- A toy dog's left hind leg: thigh, hip and paw. It is there for looks, doesn't move, and hides a wheel and a moulding hole.
- It sits on a flat face of the white ABS body. Datum: a deep blind hole in that face, Ø4.1 at the mouth; x rearward, z up.
- A second hole, Ø2.6, lies at x -5, z -3.5.
- The flat face is an oval about 19 mm across, with its middle at x -0.5, z -1. Round it the body curves away.
- The wheel is Ø16, with its axis at x 0, z -19. Its outer face stays 0.8 mm inside the plane of the body's flat face.
- The paper is at z -27, and the paw must clear it by at least 1 mm.
- Once the leg is on, a child's tug of 50 N should not take it off.
- 200,000 a year.

The leg is a shell of white ABS, 1.3 mm thick, open toward the body. That saves plastic and avoids sink marks except behind the pegs, and a two-plate mould can draw it sideways. ABS also lets its flat rim be joined to the body with solvent cement; the 50 N tug is to be tested on that joint. Only about a third of the rim, round the hip disc and the top of the thigh, meets the flat face. The paw hangs free and levers on the joint, so the tug is to be tested there too.

Two pegs, 2.2 mm long and tapered by 3°, set its place and angle. One is 3.75 mm thick, hollow, and enters the large hole; the other is 2.5 mm and enters the small hole. The thigh, which stands out further there than the domed hip disc, covers the large hole from outside.

As drawn, the pegs stand on solid pillars, 3.9 and 2.9 mm thick where they meet the 1.3 mm wall, and these will leave sink marks on the thigh. Before the mould is made, each pillar and its peg must become one cross of ribs, 0.7 mm thick at the wall and thinning toward the peg's tip. The crosses stay as wide as the pegs are now, and the large peg loses its bore. A round peg on top of a cross would trap the mould's core.

The paw ends more than 2 mm above the paper, so it doesn't drag. A groove 0.8 mm wide and 0.4 deep marks the thigh, and the toe pad stands out by 0.3 mm.

The part in CadQuery (millimetres):

```python
"""Left rear leg, placed as on the toy: the brief's datum, the mouth of the large hole, is at (24, -21.5, 27).
Outward is -y, and the paper is z = 0."""

import math
import cadquery as cq


class Mass:
    def __init__(self, at, size, full=(2, 2), tilt=0, bend=0, taper=(0, 0), blend=1):
        self.at, self.size, self.full = at, size, full
        self.tilt, self.bend, self.taper, self.blend = tilt, bend, taper, blend


class Form:
    def __init__(self, y, spine, stations, masses):
        self.y, self.spine, self.stations, self.masses = y, spine, stations, masses


REAR_PAD_Y = -21.5
REAR_LEG = Form(REAR_PAD_Y, ((21, 9.5), (21, 25)), (55, 37), (
    Mass((22, 20), (7.5, 8, 15), (2.5, 2.4), -23, 2, (0.05, -0.25)),  # thigh
    Mass((24, 8.8), (6.4, 6.3, 10), (2.6, 2.6), 93, 0, (0.05, 0), 3)))  # paw
HIP_DISC = Form(REAR_PAD_Y, ((24, 27), (26, 27)), (25, 25), (Mass((25, 27), (8.2, 4.1, 8.2), (2.2, 2.1)),))
REAR_GROOVE = ((11, 22.6), (20.5, 21.3, 11), (28.2, 10.2, 0.5), (37, 12))
REAR_TOE = ((15.9, 14, 0.6), (20, 12.8, 5), (24.8, 7.2, 1.5), (22, 4.6, 2.5), (15.8, 4.9, 2.5), (14.2, 9.5, 6))
HIP_SLOT = ((29.8, 31.6), (27.5, 28.8))
WALL = 1.3
DRAFT = 1
RIB_DRAFT = 0.6
LEAD_IN = 0.3
GROOVE_W, GROOVE_DEEP, SLOT_W, RELIEF = 0.8, 0.4, 1.5, 0.3
HIP_SCREW = (24, 27)
HIP_PEG = (19, 23.5)
PEG_D = 2.5
PEG_L = 2.2
BOSS_D = 3.6


def level(form, depth, x, y, z):
    """Above 0 outside, and below 0 inside the form with all its masses made smaller by depth; y counts from the form's plane."""
    out = math.inf
    for m in form.masses:
        dx, dz, tilt = x - m.at[0], z - m.at[1], math.radians(m.tilt)
        along = dz * math.cos(tilt) + dx * math.sin(tilt)
        across = dx * math.cos(tilt) - dz * math.sin(tilt) - m.bend * (along / m.size[2]) ** 2
        wide, thick = (size * (1 + taper * math.tanh(along / m.size[2])) - depth for size, taper in zip(m.size, m.taper))
        n, e = m.full
        ratio = ((abs(across / wide) ** n + abs(y / thick) ** n) ** (e / n) + abs(along / (m.size[2] - depth)) ** e) ** (1 / e)
        own = math.hypot(dx, y, dz) * (1 - 1 / ratio)
        out = min(out, own) - max(m.blend - abs(out - own), 0) ** 3 / (6 * m.blend ** 2)
    return out - y * math.tan(math.radians(DRAFT))


def station(form, depth, u, v):
    """The point of the form's surface at u along it and v round it, both from -1 to 1; the border lies a little past the form's plane."""
    tail, head = (cq.Vector(x, 0, z) for x, z in form.spine)
    along, start = (head - tail).normalized(), tail + (head - tail) * ((1 + u) / 2)
    u, v = u * math.sqrt(1 - v * v / 3), v * math.sqrt(1 - u * u / 3)
    turn, way = math.radians(100) * math.hypot(u, v), math.atan2(v, u)
    ray = (along * math.cos(way) + along.cross(cq.Vector(0, 1, 0)) * math.sin(way)) * math.sin(turn) - cq.Vector(0, math.cos(turn), 0)
    (x, y, z), (i, j, k), near, far = start.toTuple(), ray.toTuple(), 0, 32
    while far - near > 0.0001:
        r = (near + far) / 2
        near, far = (r, far) if level(form, depth, x + r * i, y + r * j, z + r * k) < 0 else (near, r)
    return cq.Vector(x + r * i, form.y + y + r * j, z + r * k)


def skin(form, depth=0):
    """The form's left half as a solid, with its surface so deep under the outside."""
    rows, columns = ([2 * k / (count - 1) - 1 for k in range(count)] for count in form.stations)
    sections = [cq.Edge.makeSpline([station(form, depth, u, v) for v in columns], parameters=columns) for u in rows]
    surface = cq.Solid.makeLoft([cq.Wire.assembleEdges([s]) for s in sections]).Faces()[0]
    blank = cq.Solid.makeBox(200, 50, 200, cq.Vector(-100, form.y - 50, -50))
    return cq.Workplane(obj=min(blank.split(surface).Solids(), key=lambda s: s.Volume()))


def side_view(y=1):
    """A workplane in side view at y, facing outward."""
    return cq.Workplane("XZ", origin=(0, y, 0))


def rounded(line, corners):
    """Draws a line through the corners; a third number rounds its corner."""
    points = [cq.Vector(c[0], c[1], 0) for c in corners]
    for i, corner in enumerate(corners):
        point, radius = points[i], sum(corner[2:])
        start = point
        if radius:
            back = (points[i - 1] - point).normalized()
            onward = (points[(i + 1) % len(points)] - point).normalized()
            half = back.getAngle(onward) / 2
            start = point + back * (radius / math.tan(half))
            middle = point + (back + onward).normalized() * (radius / math.sin(half) - radius)
            end = point + onward * (radius / math.tan(half))
        line = line.lineTo(start.x, start.y) if i else line.moveTo(start.x, start.y)
        if radius:
            line = line.threePointArc((middle.x, middle.y), (end.x, end.y))
    return line


def post(at, d, y0, y1, draft):
    """A round pin across the body at (x, z), d across at y0, that narrows from there by the draft."""
    length = abs(y1 - y0)
    return cq.Workplane(obj=cq.Solid.makeCone(
        d / 2, d / 2 - length * math.tan(math.radians(draft)), length,
        cq.Vector(at[0], y0, at[1]), cq.Vector(0, math.copysign(1, y1 - y0), 0)))


def peg(at, d):
    """A post on the leg's flat side, with a lead-in at its end."""
    return post(at, d, REAR_PAD_Y, REAR_PAD_Y + PEG_L, 3).faces(">Y").edges().chamfer(LEAD_IN)


# A hollow left leg with its disc, panel groove, slot and toe pad
room = (
    skin(REAR_LEG, WALL)
    .union(skin(HIP_DISC, WALL))
    .cut(post(HIP_SCREW, BOSS_D + 0.2, REAR_PAD_Y + 1, REAR_PAD_Y - 10, -RIB_DRAFT))
    .cut(post(HIP_PEG, PEG_D + 0.3, REAR_PAD_Y + 1, REAR_PAD_Y - 10, -RIB_DRAFT))
)

groove = rounded(side_view(), REAR_GROOVE).offset2D(GROOVE_W / 2).extrude(41).cut(skin(REAR_LEG, GROOVE_DEEP))

toe = rounded(side_view(REAR_PAD_Y - 1), REAR_TOE).close().extrude(40 + REAR_PAD_Y - 1).intersect(skin(REAR_LEG, -RELIEF))

(x0, z0), (x1, z1) = HIP_SLOT
slot = (
    side_view()
    .center((x0 + x1) / 2, (z0 + z1) / 2)
    .slot2D(math.hypot(x1 - x0, z1 - z0) + SLOT_W, SLOT_W, math.degrees(math.atan2(z1 - z0, x1 - x0)))
    .extrude(41)
    .cut(skin(HIP_DISC, GROOVE_DEEP))
)
disc = skin(HIP_DISC).cut(slot)

result = (
    skin(REAR_LEG)
    .cut(groove)
    .union(toe)
    .union(disc)
    .cut(room)
    .union(peg(HIP_SCREW, BOSS_D + 0.15))
    .union(peg(HIP_PEG, PEG_D))
    .cut(post(HIP_SCREW, 1.7, REAR_PAD_Y + PEG_L, REAR_PAD_Y - 2, 1))
)
```
